A nut clamps an air cylinder to its foot or panel.

- Thread M30x2 on the cylinder's nose, which is 16 mm long from the shoulder, with a 1.5 mm chamfer at its end. The last 2 mm before the shoulder have no thread.
- The plate between shoulder and nut is 3 to 5 mm thick, with a 30 mm hole.
- The cylinder has spanner flats 41 mm across; one size of spanner should do for both.
- Pull or push on the mount: up to 3.4 kN, when the piston stops hard.
- The nut must stay within a 55 mm circle.
- Indoor machines, -20 to 70 °C; it stays in view.
- 30,000 a year.

Thickness comes from the nose: 16 mm less the chamfer and a 5 mm plate leaves 9.5 mm, and the nut takes 8. On a 3 mm plate it still tightens before it reaches the unthreaded 2 mm.

The hexagon is 41 mm across flats, to share the cylinder's spanner, and its corners are trimmed to 46 mm. On the plate side a raised face, 40 mm across and 0.5 mm high, keeps the corners from scraping. Between it and the 31 mm thread mouth there are 502 mm² of contact, so 3,400 N adds only 6.8 MPa. The other side is chamfered at 30 degrees.

A plain hexagon at this number suits cold forming from C10C steel, which wastes far less metal than cutting from bar. It is then tapped and nickel plated against rust.

The model, in CadQuery:

```python
"""Mounting nut. The washer face is at z = 0."""

import math
import cadquery as cq

MOUNT_D = 30  # M30x2, as on the cylinder's nose
MOUNT_NUT_FLATS = 41
MOUNT_NUT_CORNERS = 46
MOUNT_NUT_T = 8
MOUNT_NUT_FACE_D = 40
MOUNT_NUT_FACE_H = 0.5
MOUNT_NUT_MOUTH = 31
NUT_SLOPE = math.tan(math.radians(30))


def half_section(*corners):
    """A sketch to revolve about z, from (radius, z) corners."""
    return cq.Workplane("XZ").polyline(corners).close()


face, corner = MOUNT_NUT_FACE_D / 2, MOUNT_NUT_CORNERS / 2
envelope = half_section(
    (0, 0),
    (face, 0),
    (face, MOUNT_NUT_FACE_H),
    (corner, MOUNT_NUT_FACE_H),
    (corner, MOUNT_NUT_T - (corner - face) * NUT_SLOPE),
    (face, MOUNT_NUT_T),
    (0, MOUNT_NUT_T),
).revolve(360, (0, 0, 0), (0, 1, 0))

nut = (
    cq.Workplane("XY")
    .polygon(6, MOUNT_NUT_FLATS / math.cos(math.radians(30)))
    .extrude(MOUNT_NUT_T)
    .intersect(envelope)
    .faces(">Z")
    .workplane()
    .hole(MOUNT_D)
    .edges(cq.selectors.RadiusNthSelector(0))
    .chamfer((MOUNT_NUT_MOUTH - MOUNT_D) / 2)
)

result = nut
```
